Needed: 50,000 gears a year that pass a clock spring's torque to two leg axles in a toy.

Datum: the toy's mid-plane, z to the right, in mm.
- Two 24-tooth gears, module 0.5, 20°, sit 23 mm away on opposite sides, with teeth from z = −2.5 to 5. The ratio is 68:24.
- The spring is 0.3 mm strip from z = −6.6 to −0.6. Its inner end is a 120° hook of 1.2 mm inside radius, and its first coil suits an 11 mm core. Its outer coils lie at up to 14.4 mm radius.
- Winding must catch the hook. Turning on past run down must release it unharmed.
- The arbor is 2.4 mm square from z = −5 to 6.5, with corners turned to 2.9 mm on the left of that.
- Walls: right at z = 7; left at −7, dished to −7.8 within a radius of 4.
- Torque: 113 N·mm from the spring at full wind. The toy is wound by its legs, so a hand may then put 7 N more on a boot, 38.5 mm from its axle. Oiled, indoors.

Making gear and spring core in one piece avoids a joint that would carry the spring's full 113 N·mm, and 113 + 7 × 38.5 × 68 / 24 = 877 N·mm when a hand pushes on at full wind. Acetal runs well with a little oil and is moulded at this volume.

The 68 teeth are 4.8 mm wide and lie wholly within the mating faces. At full wind the spring puts 113 / 17 = 6.6 N on them. The hand's 7 N on a boot adds 7 × 38.5 / 6 = 44.9 N at the axle gear's 6 mm pitch radius, which makes 51.5 N. If one tooth takes it all, with a Lewis factor of 0.39 after thinning for backlash, that is 51.5 / (4.8 × 0.5 × 0.39) = 55 MPa. Acetal yields at about 65 MPa, so the teeth hold, but with little to spare.

The 11 mm core has one tooth with a 1.2 mm nose and a 0.6 mm undercut flank behind it, so that the hook is drawn in. A ramp leads back out to the full radius, 120° round from the nose, and lifts the hook when the core turns the other way.

Thick plastic sinks, so ten pockets, 2.4 mm deep, lighten the wheel behind the spring. The ribs between them are 1.4 mm wide and carry the coils' edges. Four small pockets hollow the core.

The bore is 2.35 mm square, a light press on the arbor; its left end is rounded for the turned corners. The left hub runs into the dished wall, and a 4.8 mm ring takes thrust on the right. Each stops 0.2 mm short of its wall.

The model, in FreeCAD:

```python
"""Main gear. Gear and spring core in one. The core is a ratchet of one tooth: winding draws the spring's hook in under the tooth.
If the run-down toy is pushed on, the ramp lifts the hook out and the core turns under it; the next winding catches it again."""

import FreeCAD as App
import Part
from FreeCAD import Vector
from math import acos, asin, cos, degrees, pi, radians, sin, sqrt, tan

INNER = 14  # between the plates
BOSS_HEIGHT = 0.8
PRESSURE_ANGLE = 20
MAIN_GEAR = (0.5, 68, 0, 0.04)  # module, teeth, shift, thinning
END_PLAY = 0.4
SHOULDER = (INNER - END_PLAY) / 2  # every shaft's thrust faces lie here, on both sides, but for the arbor's left one, which lies deeper, in the boss
MAIN_FACE = (-0.2, 4.6)
MAIN_RING_D = 4.8
MAIN_POCKETS, MAIN_POCKET_R, MAIN_POCKET_DEPTH, MAIN_RIB = 10, (7, 14), 2.4, 1.4  # behind the spring, which runs on the ribs
DRAFT, LEAD_IN, ROOT_FILLET = 1, 0.2, 0.35
RUNNING_PLAY = 0.1
FLATS_FIT = 0.05
COLLAR_THICK = 0.6
COLLAR_Z = SHOULDER - COLLAR_THICK
ARBOR_AF = 2.4
ARBOR_HOLE = 3
JOURNAL_D = ARBOR_HOLE - RUNNING_PLAY  # the square's corners are turned to this where it runs in the walls
ARBOR_SEAT = (-5, 6.5)  # the full square, in the main gear
STRIP_THICK = 0.3
CORE_D, CORE_END, CORE_LEAD_IN, MAIN_HUB_DS = 11, -6.7, 0.4, (4.8, 7.4)
CORE_POCKETS, CORE_POCKET_D, CORE_POCKET_R, CORE_POCKET_ANGLES = 4, 2, 3.7, (50, 220)
HOOK_R = 4 * STRIP_THICK
HOOK_WRAP = 120
TOOTH_UNDERCUT, RAMP_ANGLE = 0.6, 120  # the tooth's flank beyond its round nose, and the ramp that leads down to it


def polar(r, angle, z=0):
    return Vector(r * cos(radians(angle)), r * sin(radians(angle)), z)


def arc(start, middle, end):
    return Part.Arc(start, middle, end).toShape()


def line(start, end):
    return Part.LineSegment(start, end).toShape()


def toothed(gear, z):
    """Outline of an involute gear, with a tooth on +X."""
    module, teeth, shift, thinning = gear
    pressure, pitch_r = radians(PRESSURE_ANGLE), module * teeth / 2
    base_r = pitch_r * cos(pressure)
    root = module * (teeth / 2 - 1.25 + shift)
    tip = module * (teeth / 2 + 1 + shift)
    deepest = root + module / 4  # that the mating tips reach; the root is rounded below it
    step = 360 / teeth

    def flank(r, side, k):
        roll = acos(min(base_r / r, 1))
        half = (pi / 2 + 2 * shift * tan(pressure)) / teeth - thinning / (2 * pitch_r) + tan(pressure) - pressure - tan(roll) + roll
        return polar(r, step * k + side * degrees(half), z)

    middle = (deepest + tip) / 2
    edges = []
    for k in range(teeth):
        edges += [
            arc(flank(deepest, -1, k), flank(middle, -1, k), flank(tip, -1, k)),
            arc(flank(tip, -1, k), polar(tip, step * k, z), flank(tip, 1, k)),
            arc(flank(tip, 1, k), flank(middle, 1, k), flank(deepest, 1, k)),
            arc(flank(deepest, 1, k), polar(root, step * (k + 0.5), z), flank(deepest, -1, (k + 1) % teeth)),
        ]
    return Part.Wire(edges)


def stub(d, start, end):
    """A drafted round hub that is d across at its free end."""
    length = abs(start - end)
    return Part.makeCone(d / 2, d / 2 + length * tan(radians(DRAFT)), length, Vector(0, 0, end), Vector(0, 0, start - end))


def round_roots(part, z):
    """Rounds the inside corners where hubs and rims stand on a web."""
    rings = [e for e in part.Edges if len(e.Vertexes) == 1 and isinstance(e.Curve, Part.Circle)]
    return part.makeFillet(ROOT_FILLET, [ring for ring in rings if abs(ring.Curve.Center.z - z) < 1e-3])


def cut_socket(part, section, mouth, floor):
    """Cuts a bore of that section from one height to another, with a lead-in at its mouth."""
    way = 1 if floor > mouth else -1
    bore = Part.Face(section(min(mouth, floor))).extrude(Vector(0, 0, abs(floor - mouth)))
    lead_in = Part.makeLoft([section(mouth + way * LEAD_IN), section(mouth, LEAD_IN * tan(radians(30)))], True, True)
    return part.cut(bore).cut(lead_in)


def on_hook(r, beyond):
    """A point at radius r from the nose of the core's tooth, carried straight on past the end of the wrap."""
    return Vector(CORE_D / 2 - HOOK_R, 0, 0) + polar(r, -HOOK_WRAP) + polar(beyond, -HOOK_WRAP - 90)


def square(z, grown=0):
    a = (ARBOR_AF - FLATS_FIT) / 2 + grown
    return Part.makePolygon([Vector(a, -a, z), Vector(a, a, z), Vector(-a, a, z), Vector(-a, -a, z), Vector(a, -a, z)])


def turned_square(z, grown=0):
    """The square with its corners turned to the journal."""
    a, r = (ARBOR_AF - FLATS_FIT) / 2 + grown, (JOURNAL_D - FLATS_FIT) / 2 + grown
    half = degrees(acos(a / r))
    edges = []
    for angle in (0, 90, 180, 270):
        edges.append(line(polar(r, angle - half, z), polar(r, angle + half, z)))
        edges.append(arc(polar(r, angle + half, z), polar(r, angle + 45, z), polar(r, angle + 90 - half, z)))
    return Part.Wire(edges)


def pocket_outline(z, inset):
    """Outline of the room between two ribs, with round corners, drawn in by the inset."""
    corner_r = 1
    inner, outer = MAIN_POCKET_R

    def corner(way, out):
        """The corner's arc, from the rim to the rib."""
        r = outer - corner_r if out > 0 else inner + corner_r
        angle = way * (180 / MAIN_POCKETS - degrees(asin((MAIN_RIB / 2 + corner_r) / r)))
        center = polar(r, angle, z)
        to_rim, to_rib = polar(out, angle), polar(1, way * (180 / MAIN_POCKETS + 90))
        return [center + d * (corner_r - inset) for d in (to_rim, (to_rim + to_rib).normalize(), to_rib)]

    a, b = corner(1, 1), corner(1, -1)[::-1]
    c, d = corner(-1, -1), corner(-1, 1)[::-1]
    return Part.Wire([
        arc(*a),
        line(a[2], b[0]),
        arc(*b),
        arc(b[2], polar(inner + inset, 0, z), c[0]),
        arc(*c),
        line(c[2], d[0]),
        arc(*d),
        arc(d[2], polar(outer - inset, 0, z), a[0]),
    ])


def wheel_pocket():
    """The room between two ribs of the main gear."""
    side, floor = MAIN_FACE[0], MAIN_FACE[0] + MAIN_POCKET_DEPTH
    inset = MAIN_POCKET_DEPTH * tan(radians(DRAFT))
    pocket = Part.makeLoft([pocket_outline(side, 0), pocket_outline(floor, inset)], True, True)
    return pocket.makeFillet(2 * ROOT_FILLET, [e for e in pocket.Edges if abs(e.CenterOfMass.z - floor) < 1e-3])


core_r, hub_end, pocket = CORE_D / 2, -SHOULDER - BOSS_HEIGHT, wheel_pocket()
core_length = MAIN_FACE[0] - CORE_END
gear = Part.Face(toothed(MAIN_GEAR, MAIN_FACE[0])).extrude(Vector(0, 0, MAIN_FACE[1] - MAIN_FACE[0]))

# Core, with its notch
gear = gear.fuse(Part.makeCylinder(core_r, core_length, Vector(0, 0, CORE_END))).removeSplitter()
gear = round_roots(gear, MAIN_FACE[0])

# The ramp leaves the core's round tangentially
ramp_start, ramp_end = polar(core_r, -RAMP_ANGLE), on_hook(HOOK_R, TOOTH_UNDERCUT)
inward, chord = polar(1, 180 - RAMP_ANGLE), ramp_end - ramp_start
ramp_r = chord.dot(chord) / (2 * chord.dot(inward))
ramp_center = ramp_start + inward * ramp_r
ramp_middle = ramp_center + (ramp_start + ramp_end - ramp_center * 2).normalize() * ramp_r

nose_center, nose_end = Vector(core_r - HOOK_R, 0, 0), Vector(core_r, 0, 0)
corners = [nose_end, polar(CORE_D, 0), polar(CORE_D, -RAMP_ANGLE / 2), polar(CORE_D, -RAMP_ANGLE), ramp_start]
notch = Part.Wire(
    [
        arc(ramp_start, ramp_middle, ramp_end),
        line(ramp_end, on_hook(HOOK_R, 0)),
        arc(on_hook(HOOK_R, 0), nose_center + polar(HOOK_R, -HOOK_WRAP / 2), nose_end),
    ]
    + [line(p, q) for p, q in zip(corners, corners[1:])]
)
notch = Part.Face(notch).extrude(Vector(0, 0, core_length)).translated(Vector(0, 0, CORE_END))
gear = gear.cut(notch).removeSplitter()
gear = gear.makeChamfer(CORE_LEAD_IN, [e for e in gear.Edges if abs(e.CenterOfMass.z - CORE_END) < 1e-3])

core_pocket_step = (CORE_POCKET_ANGLES[1] - CORE_POCKET_ANGLES[0]) / (CORE_POCKETS - 1)
for k in range(CORE_POCKETS):
    place = polar(CORE_POCKET_R, CORE_POCKET_ANGLES[0] + k * core_pocket_step, CORE_END)
    gear = gear.cut(Part.makeCone(CORE_POCKET_D / 2, CORE_POCKET_D / 2 - core_length * tan(radians(DRAFT)), core_length, place))
for k in range(MAIN_POCKETS):
    gear = gear.cut(pocket.rotated(Vector(0, 0, 0), Vector(0, 0, 1), k * 360 / MAIN_POCKETS))

# Hub; its left end runs in the boss of the wall
gear = gear.fuse(stub(MAIN_HUB_DS[0], CORE_END, hub_end))
gear = gear.fuse(stub(MAIN_HUB_DS[1], MAIN_FACE[1], COLLAR_Z))
gear = gear.fuse(stub(MAIN_RING_D, COLLAR_Z, SHOULDER)).removeSplitter()
gear = round_roots(gear, MAIN_FACE[1])
gear = cut_socket(gear, square, SHOULDER, ARBOR_SEAT[0])
gear = cut_socket(gear, turned_square, hub_end, ARBOR_SEAT[0])

result = gear.removeSplitter()
Part.show(result)
```
